Eight suction needles pick up seeds in one row. They need a common bar that carries them, feeds them air and is swung by links at its ends.

Datum: the bar's middle; needles point down.
- Needle adapters: M5, 4 mm of thread, at 36 mm pitch.
- One hose fitting, M6 with 6 mm of thread and 15 mm across, on top.
- A cylinder's eye, 16.25 mm bore and 20 mm wide, turns on the middle. Its flange is 58 mm wide.
- At each end a coupler with a 15 mm bore, 10 mm thick, has its inner face 138 mm from the middle. A cone-point screw from the side, at 143 mm, must fix its angle to the needles.
- Suction must be equal at all needles (0.8 mm bore).
- If the links jam, the cylinder pushes the middle with 314 N.
- Seed dust gets in, so the inside must be open to a brush.
- 10 a year.

A thick tube is bar and air duct in one. I choose brass C360, 16 mm outside and 8 mm inside: it cuts clean small threads and doesn't rust. The 4 mm wall gives the adapters their full thread.

The bore's 50 mm² is twelve times the eight needles' 4 mm² together, so suction hardly drops along it. The bar is 320 mm long, and both ends are tapped M10 x 1 for plugs. With these out, a brush goes straight through, but only once the hose fitting's thread is cut from 6 to 4 mm: at full length it stands 2 mm into the bore. The 4 mm wall holds no more thread than that anyway.

Each end is turned to 14.96 mm from 138 mm outward, so the coupler stops on a shoulder. Dimples for the cone screws are drilled in the same jig as the needle ports, which fixes the angle. The hose port sits at y = -40, outside the eye's flange and between two needles.

In a jam the worst section is at the ports 18 mm from the middle: 157 x 125 = 19.6 N m, below 80 MPa with the hole taken off. Brass holds that.

The part in CadQuery (millimetres):

```python
"""Manifold. Each coupler stops on a shoulder, and its cone screw finds a dimple that is drilled in the jig of the needle ports."""

import cadquery as cq

SIDES = (-1, 1)
THREAD_PITCH = {3: 0.5, 4: 0.7, 5: 0.8, 6: 1, 8: 1.25, 10: 1, 12: 1.75, 16: 1.5, 22: 1}
PITCH = 36
CELLS = [(k - 3.5) * PITCH for k in range(8)]
MANIFOLD_D = 16
MANIFOLD_BORE = 8
MANIFOLD_L = 320
SUCTION_PORT_Y = -40
PLUG_THREAD = 10
JOURNAL_D = 14.96
DIMPLE = 3.5
DIMPLE_PILOT = (1.5, 2)
LINK_FACE_Y = 148
COUPLER_T = 10
JOURNAL_Y, COUPLER_Y = LINK_FACE_Y - COUPLER_T, LINK_FACE_Y - COUPLER_T / 2


def pilot_depth(d, depth):
    return depth + 3 * THREAD_PITCH[d]


tube = (
    cq.Workplane("XZ", origin=(0, MANIFOLD_L / 2, 0))
    .circle(JOURNAL_D / 2)
    .extrude(MANIFOLD_L)
    .faces("|Y")
    .edges()
    .chamfer(0.3)
)
tube = tube.union(
    cq.Workplane("XZ", origin=(0, JOURNAL_Y, 0)).circle(MANIFOLD_D / 2).extrude(2 * JOURNAL_Y)
)
tube = tube.cut(
    cq.Workplane("XZ", origin=(0, MANIFOLD_L / 2, 0)).circle(MANIFOLD_BORE / 2).extrude(MANIFOLD_L)
)
tube = (
    tube.copyWorkplane(cq.Workplane("YZ", origin=(JOURNAL_D / 2, 0, 0)))
    .pushPoints([(side * COUPLER_Y, 0) for side in SIDES])
    .cskHole(DIMPLE_PILOT[0], DIMPLE, 90, depth=DIMPLE_PILOT[1])
)
for side, plane in zip(SIDES, ("XZ", "ZX")):
    end = cq.Workplane(plane, origin=(0, side * MANIFOLD_L / 2, 0))
    tube = tube.copyWorkplane(end).pushPoints([(0, 0)]).hole(10, PLUG_THREAD)
    tube = tube.copyWorkplane(end).pushPoints([(0, 0)]).hole(9, pilot_depth(10, PLUG_THREAD))
tube = (
    tube.copyWorkplane(cq.Workplane("XY"))
    .pushPoints([(0, y) for y in CELLS])
    .hole(5, MANIFOLD_D)
)
tube = tube.cut(
    cq.Workplane("XY").center(0, SUCTION_PORT_Y).circle(6 / 2).extrude(MANIFOLD_D)
)

result = tube
```
